- The arm of a multirotor, between its fold hinge and its motor mount. Datum: the inner end of the arm, which rests on the floor of a socket.
- Socket: bore 25.1 mm, 30.5 mm deep, slit and closed by screws.
- Motor mount: two split clamps with 25 mm bores, each 5 mm wide, centred 331 and 389 mm from the datum. The arm must fill both and not stick out.
- Load: 25 N of thrust across the arm, 360 mm from the datum.
- A bundle of motor leads, up to 9 x 7 mm, runs through the inside and is pulled in by hand.
- Low mass matters; so does a stiff arm.
- 1,200 a year.

The bores fix the outside at 25 mm, and the outer clamp's far face fixes the length: 389 + 2.5 = 391.5 mm. The wall and the stock are left to choose.

I saw it from carbon-epoxy tube, roll-wrapped 0/90, with a 1 mm wall. The worst section is the socket's mouth, where 25 N acts at 329.5 mm. On 435 mm³ that makes 19 MPa, against roughly 500 MPa for the tube. Stiffness decides the stock: at about 60 GPa the motor end rises 0.9 mm at full thrust. Phenolic laminate tube of the same size costs less and, at roughly 100 MPa, is strong enough, but at about 7 GPa its motor end would rise some 8 mm, too much for an arm that has to be stiff.

The 23 mm inside leaves ample room for the leads. There are no holes, since both ends are clamped, so nothing weakens the wall where it bends most. All end edges are broken by 0.2 mm, to spare the leads' insulation and the fitter's fingers.

The part in FreeCAD (millimetres):

```python
"""Arm tube."""

from math import cos, radians, sin

import FreeCAD as App
import Part
from FreeCAD import Vector

WHEELBASE = 1100
DIHEDRAL = 3.5  # the locked arms rise by this angle
PIVOT_R = 177.5
TUBE_D, TUBE_WALL, TUBE_CHAMFER = 25, 1, 0.2  # the broken edges spare leads and fingers
AXIS_UP = 2  # the tube's axis passes above the pivot
SOCKET_FLOOR = 14.5
MOTOR_SHEET = 2.5
CLAMP_X = 29
CLAMP_H = 32.5
CLAMP_T = 5
BOX_TOP = CLAMP_H / 2 + MOTOR_SHEET
MOTOR_X = round((WHEELBASE / 2 - PIVOT_R + (AXIS_UP + BOX_TOP) * sin(radians(DIHEDRAL))) / cos(radians(DIHEDRAL)), 1)
ARM_L = MOTOR_X + CLAMP_X + CLAMP_T / 2 - SOCKET_FLOOR
diameter = TUBE_D
wall = TUBE_WALL
length = ARM_L
edge = TUBE_CHAMFER

pipe = Part.makeCylinder(diameter / 2, length).cut(Part.makeCylinder(diameter / 2 - wall, length))
pipe = pipe.makeChamfer(edge, [e for e in pipe.Edges if isinstance(e.Curve, Part.Circle)])

result = pipe
Part.show(result)
```
